This bearing sits in the plastic floor of a micro servo's gearbox and holds the lower end of the output shaft. Heights are from the ledge that it stands on.

- Seat: a hole 3.47 mm across and 1.8 mm deep, up to the floor's surface. Below the ledge the hole is 2.5 mm.
- Shaft: hardened, 1.38 mm, with a shoulder at 0.6 mm where it steps down to 1.0 mm and goes on to a sensor below.
- Loads: 41 N sideways at up to 120 rpm, and 50 N straight down on the shoulder when a horn is pushed on.
- A loose gear round the shaft has to be held up at height 2.6 mm.
- A wheel of 8.91 mm diameter turns 5.6 mm away, between 1.95 and 2.45 mm.
- Grease for life, 50,000 a year.

One turned piece does three jobs: journal, thrust bearing and a stand for the loose gear. Phosphor bronze suits a slow, greased shaft under load.

The body is 3.5 mm across, 0.03 mm tight in its seat, and stands on the ledge so that pushes go into the floor and not into the press fit. Its bore is 1.4 mm and runs from 0.6 to 2.6 mm. The side load is then 41 N / (1.4 x 1.9 mm) = 15 MPa, allowing for the chamfer.

The bore stops at a floor 0.6 mm thick with a 1.1 mm hole. The shaft's tail passes through, and its shoulder rests on the ring that is left: 50 N on 0.55 mm² is 92 MPa.

Above the gearbox floor the neighbouring wheel leaves only 1.14 mm of radius. The bush therefore narrows to a neck of 2.0 mm, which clears the wheel by 0.14 mm and carries the loose gear on its rim.

CAD program (OpenSCAD, mm):

```openscad
// Lower bush.

$fn = 96;
eps = 0.01;

DECK_TOP = 15.5;
BREAK = 0.1;
FACE_1 = 0.5;
WHEEL_GAP = 0.2;
FOOT = 0.05;
WHEEL_1_Z = DECK_TOP + WHEEL_GAP - FOOT;
WHEEL_2_Z = WHEEL_1_Z + FACE_1 + WHEEL_GAP;
SPINDLE_BORE = 1.4;
GEAR_2_Z = WHEEL_2_Z - FOOT;
CUP_D = 3.5;
CUP_Z = 13.7;
CUP_FLOOR_Z = 14.3;
CUP_NECK_D = 2.0;
CUP_HOLE = 1.1;

top = GEAR_2_Z - CUP_Z;
step = DECK_TOP - CUP_Z;

// (radius, z) from the top down: the neck that the second gear stands on, then the body.
module cup_profile() {
    polygon([
        [CUP_HOLE / 2, top],
        [CUP_NECK_D / 2, top],
        [CUP_NECK_D / 2, step],
        [CUP_D / 2, step],
        [CUP_D / 2, 0],
        [CUP_HOLE / 2, 0]
    ]);
}

module bush() {
    mouth_r = SPINDLE_BORE / 2 + BREAK;

    difference() {
        rotate_extrude() cup_profile();

        translate([0, 0, CUP_FLOOR_Z - CUP_Z])
            cylinder(d = SPINDLE_BORE, h = GEAR_2_Z - CUP_FLOOR_Z + eps);
        translate([0, 0, top - mouth_r])
            cylinder(r1 = 0, r2 = mouth_r + eps, h = mouth_r + eps);
    }
}

bush();
```
